- Stiffens the foot of a short mast that carries a watering boom at a robot's tail, against pushes fore and aft.
- Datum: the corner between the mast's upright side plate and the top of its foot.
- Side plate: 4 mm S355, 89 mm high where this part meets it.
- Foot: 6 mm S355. From 54 mm forward it is a tongue only 22 mm wide, held by an M5 cap screw at 96 mm, 1 mm outboard of the tongue's middle line. A key must reach that screw from above.
- Load: 100 N on the nozzle, up to 750 mm above the foot, so 75 N m.
- Outdoors. One per robot, 20 a year.

The mast stands behind the frame's edge, so a rearward push pulls on the front screw with 75 N m / 0.096 m = 780 N, if I count on no other help. Without a rib the narrow tongue bends most at 54 mm, where 780 N x 42 mm over a section of 22 x 6 mm gives about 250 MPa.

A triangular gusset in line with the screw moves that point outward. It is 70 mm long, so the free tongue is only 26 mm and the stress falls to about 155 MPa. A much longer one would crowd the screw's head and the key. It is also 70 mm high, which stays within the side plate's 89 mm.

I laser cut it from 4 mm S355, the same sheet as the side plate, and weld it on two edges. The two tips are cut off square at 6 mm, because a sharp tip would burn away in the weld.

The inner corner is cut off by 6 mm along both edges, at 45 degrees. A square one would ride on the weld between side plate and foot, which reaches about 4 mm along each, and the rib would not seat. The cut clears that weld by (6 - 4) mm / √2, about 1.4 mm.

The part in CadQuery (millimetres):

```python
"""Mast rib, drawn lying flat: from the corner at the origin, x runs forward along the foot and y up the side plate."""

import cadquery as cq

CHEEK_T = 4
RIB = (70, 70)
WELD_CUT = 6  # off the inner corner, which clears the weld between side plate and foot

result = (
    cq.Workplane("XY")
    .polyline([(WELD_CUT, 0), (RIB[0], 0), (RIB[0], 6), (6, RIB[1]), (0, RIB[1]), (0, WELD_CUT)])
    .close()
    .extrude(CHEEK_T)
)
```
